- Closes the rear part of a small robot's side, left and right, and carries one edge of its touch display.
- Datum: the upright seam with the front cover, and the top of the floor plate.
- Floor plate: 4 mm thick, with a slot 14.8 mm long and 4 mm wide, centred 73 mm behind the seam.
- Support behind the wall: M3 threads 8 mm behind the seam, 13 and 38 mm up.
- Rear wall: 3 mm acrylic, inner face 87 mm behind the seam, with an edge notch from 23.6 to 45.4 mm up.
- Display: its circuit board's underside is 60.4 mm up; it must rest softly and not touch metal.
- Load: up to 100 N down from the display, when a hand presses near its edge.
- Indoors, touched by students. 2,400 a year.

Nothing here needs a flange: the floor slot, the two screws and the rear notch hold the wall on three sides. A flat piece also serves left and right without a second drawing. I laser-cut it from 1.5 mm 5052, deburr it and powder coat it.

A tab 14 mm long drops 3.5 mm into the floor slot, so it stays 0.5 mm short of the plate's underside. A second tab, 21 mm high, enters the rear wall's notch with 0.4 mm of play above and below. It ends flush with the wall's outer face.

The top edge is 59 mm up. That leaves 1.4 mm under the display's board for a rubber channel pushed over the edge, slightly squeezed. The two screw holes are 3.8 mm for M3, which lets the panel be lined up with the front cover.

The model, in FreeCAD:

```python
"""Side panel. x runs to the rear from the seam, y up from the base plate."""

import FreeCAD as App
import Part
from FreeCAD import Vector

TAIL_Y = 152
WALL_HOLE = 3.8
BASE_TOP, BASE_T = 84, 4
SEAM_Y, SEAM_GAP = 62, 0.6
WALL_SCREW_PITCH = 16
WALL_SCREW_Z = (97, 122)
SHEET_T = 1.5
PANEL_TOP = 143
PANEL_TAB_Z, PANEL_FOOT_Y, PANEL_FOOT_L, TAB_PLAY = (108, 129), 135, 14, 0.4
REAR_T = 3
REAR_Y = TAIL_Y - REAR_T


def outline(points):
    """A face through the points."""
    corners = [Vector(x, y, 0) for x, y in points]
    return Part.Face(Part.makePolygon([*corners, corners[0]]))


end, top = REAR_Y - TAB_PLAY - SEAM_Y, PANEL_TOP - BASE_TOP
low, high = (z - BASE_TOP for z in PANEL_TAB_Z)
foot0, foot1 = (PANEL_FOOT_Y - SEAM_Y + s * PANEL_FOOT_L / 2 for s in (-1, 1))
panel = outline([(SEAM_GAP / 2, 0), (foot0, 0), (foot0, 0.5 - BASE_T), (foot1, 0.5 - BASE_T), (foot1, 0), (end, 0), (end, low),
                 (TAIL_Y - SEAM_Y, low), (TAIL_Y - SEAM_Y, high), (end, high), (end, top), (SEAM_GAP / 2, top)]).extrude(Vector(0, 0, SHEET_T))
for z in WALL_SCREW_Z:
    panel = panel.cut(Part.makeCylinder(WALL_HOLE / 2, SHEET_T + 2, Vector(WALL_SCREW_PITCH / 2, z - BASE_TOP, -1)))

result = panel
Part.show(result)
```
